A zinc furnace stands on four wheels on a pair of rails. For service it is rolled 335 mm out of its machine by hand; otherwise it stands still.

Sideways sizes are from the middle of the wheel's fork.

- Fork: 47 mm wide inside, with a fixed 16.03 mm steel pin 32 mm above the rail.
- Rail: flat steel top. Its inner edge is 15 mm toward the track's middle, and the space beside it is free for 40 mm down.
- The wheels must keep the furnace on the rails, with no other guide.
- Furnace and zinc weigh about 770 kg. On an uneven floor two wheels may carry it all.
- It is warm under the furnace, and spilt zinc and water are normal.
- 480 wheels a year.

If two wheels carry the furnace, each takes 770 kg × 9.81 / 2 = 3.8 kN. That is little for steel, but heat and spilt zinc rule out plastic tyres. The wheel is turned from C45 bar in one piece.

The tread is 64 mm across, which suits the pin's height of 32 mm. With its flange the wheel is 46 mm wide, so it has 0.5 mm of play at each side of the fork.

The flange guides the furnace. It is 80 mm across and 6 mm thick, and reaches 8 mm below the rail's top. It runs 2 mm inside the rail's edge, which leaves room for small errors in the track. Its edge toward the rail is chamfered.

The 16.2 mm bore runs straight on the pin. Over 16 × 46 mm the load presses with about 5 MPa, and the wheel turns less than twice on its way out. It needs no bush, but it does need grease, for in the wet a dry bore rusts to its pin. At a friction of 0.3 the four bores alone would ask a push of 770 kg × 9.81 × 0.3 × 8.1 / 32 = 570 N; greased, at about 0.1, they ask 190 N. Bore and pin get a water-resistant high-temperature grease when the wheel is fitted.

The part in build123d (millimetres):

```python
"""Furnace wheel."""

from build123d import *

CUT = Mode.SUBTRACT
HERE = (Location(),)


def on(places, spots):
    return [place * spot for place in places for spot in spots]


WHEEL_D = 64
WHEEL_W = 46
AXLE_D = 16
WHEEL_FLANGE = (80, 6)  # runs inside the rail


def boss(d, z0, z1, places=HERE, mode=Mode.ADD):
    """A round from z0 to z1 at each place."""
    with Locations(*on(places, [Pos(0, 0, (z0 + z1) / 2)])):
        Cylinder(d / 2, abs(z1 - z0), mode=mode)


def bore(d, z0, z1, places=HERE):
    boss(d, z0, z1, places, CUT)


def outline(plane, corners):
    """A polygon; a corner's third number is its radius."""
    with BuildSketch(plane) as sketch:
        Polygon(*[c[:2] for c in corners], align=None)
        for c in corners:
            if len(c) > 2:
                fillet(sketch.vertices().sort_by_distance(c[:2])[0], c[2])
    return sketch.sketch


def turned(corners, place=Location(), mode=Mode.ADD):
    """An outline of (radius, z) turned about z."""
    revolve(outline(Plane(place * Rot(90, 0, 0)), corners), Axis.Z.located(place), mode=mode)


def shaft(steps, z=0, edge=1, place=Location(), shoulder=0):
    """Steps of (diameter, length) from z upward. Both ends are chamfered by edge, and the larger steps by shoulder."""
    corners = [(0, z)]
    for k, (d, length) in enumerate(steps):
        start, end = [edge if n in (-1, len(steps)) else shoulder * (d - steps[n][0] > 5) for n in (k - 1, k + 1)]
        corners += [(d / 2 - start, z)] * bool(start) + [(d / 2, z + start), (d / 2, z + length - end)] + [(d / 2 - end, z + length)] * bool(end)
        z += length
    turned(corners + [(0, z)], place)


with BuildPart() as wheel:
    shaft([WHEEL_FLANGE, (WHEEL_D, WHEEL_W - WHEEL_FLANGE[1])], -WHEEL_W / 2, 1, shoulder=1)
    bore(AXLE_D + 0.2, -WHEEL_W, WHEEL_W)

result = wheel.part
```
